- This axle stands still and carries the idler pulley at the tip of a track arm.
- Datum: the pulley's middle, z = 0 on the axle's line.
- Two ball bearings, 15 mm bore and 9 mm wide, have their outer faces at z = ±29.
- A support at each end has a boss that meets the bearing's inner ring at z = ±29. In the boss is a 15.05 mm socket with its floor at z = ±35.
- An M5 × 14 countersunk screw comes through each support on the axis, with its head flush at z = ±39.8.
- The supports must clamp the inner rings without play.
- Load: 1,500 N across the axle, from belt tension and the robot's weight.
- Mud, water and grit. Twelve a year.

The clamp decides the lengths. A middle section of 18 mm diameter ends in shoulders at ±20 mm, behind the bearings. The 15 mm ends stop at ±34.8 mm, 0.2 mm short of the socket floors. Tightening the screws therefore pulls boss, inner ring and shoulder together, and never bottoms the axle.

It is turned from 303 stainless bar, which cuts well and stands the wet without a coating that would upset the bearing fit. Each end is tapped M5, 12 mm deep, and the screw engages 9 mm.

Each bearing takes 750 N about 7.5 mm from the middle of its support. That is 5.6 N m, or 17 MPa in the 15 mm section, so strength doesn't govern the diameter; the bearing bore does.

CAD program (build123d, mm):

```python
"""Tip axle. It stops short of the supports' socket floors, so that their screws clamp the bearings' inner rings."""

import functools
from build123d import *

PITCH = {2.5: 0.45, 3: 0.5, 4: 0.7, 5: 0.8, 6: 1.0, 8: 1.25}  # ISO 261 coarse
BEARINGS = {  # bore, outside, width, flange diameter, flange width, grams
    "3004": (20, 42, 16, 0, 0, 92), "3005": (25, 47, 16, 0, 0, 104), "3902": (15, 28, 10, 0, 0, 23),
    "30-8": (8, 22, 11, 0, 0, 20), "6002": (15, 32, 9, 0, 0, 30), "6008": (40, 68, 15, 0, 0, 190), "6800": (10, 19, 5, 0, 0, 5),
    "6808": (40, 52, 7, 0, 0, 33), "6907": (35, 55, 10, 0, 0, 75), "6908": (40, 62, 12, 0, 0, 112), "7004": (20, 42, 12, 0, 0, 68),
    "F6801": (12, 21, 5, 23, 1, 7), "F6904": (20, 37, 9, 40, 2, 40), "NKI 20-16": (20, 32, 16, 0, 0, 48)}
LEAD_IN = 0.5
WIDE_PULLEY_W = 58
TIP_AXLE_D = 15
TIP_AXLE_SEAT = 6


def half_section(*points):
    """The face that a turned piece is revolved from. A point is (radius, z), or (radius, z, chamfer)."""
    spots, line = [Vector(p[0], 0, p[1]) for p in points], []
    for k, (point, spot) in enumerate(zip(points, spots)):
        line += [spot + (spots[n % len(spots)] - spot).normalized() * point[2] for n in (k - 1, k + 1)] if len(point) > 2 else [spot]
    return Face(Wire.make_polygon(line))


@functools.cache
def bit(*points):
    """What a tool leaves of a hole: (diameter, depth) from the mouth down."""
    return Solid.revolve(half_section((0, 0), *((d / 2, -depth) for d, depth in points), *([(0, -points[-1][1])] if points[-1][0] else [])), 360, Axis.Z)


def tapped(size, depth):
    """A blind thread; its core is drilled three pitches deeper."""
    core, drilled = round(size - PITCH[size], 1), depth + 3 * PITCH[size]
    return bit((size, 0), (size, depth), (core, depth), (core, drilled), (0, drilled + 0.3 * core))


def drill(tool, face, spots=((0, 0),)):
    """Sinks the tool into the piece being built, at each spot of that face."""
    with Locations(face), Locations(*spots):
        add(tool, mode=Mode.SUBTRACT)


def top(z):
    return Plane.XY.offset(z)


def under(z):
    """Looks down; x is kept and y is turned round."""
    return Plane((0, 0, z), (1, 0, 0), (0, 0, -1))


end, shoulder = WIDE_PULLEY_W / 2 + TIP_AXLE_SEAT - 0.2, WIDE_PULLEY_W / 2 - BEARINGS["6002"][2]
with BuildPart() as part:
    revolve(half_section((0, -end), (TIP_AXLE_D / 2, -end, LEAD_IN), (TIP_AXLE_D / 2, -shoulder), (9, -shoulder), (9, shoulder), (TIP_AXLE_D / 2, shoulder),
                         (TIP_AXLE_D / 2, end, LEAD_IN), (0, end)), Axis.Z)
    for face in (top(end), under(-end)):
        drill(tapped(5, 12), face)

result = part.part
```
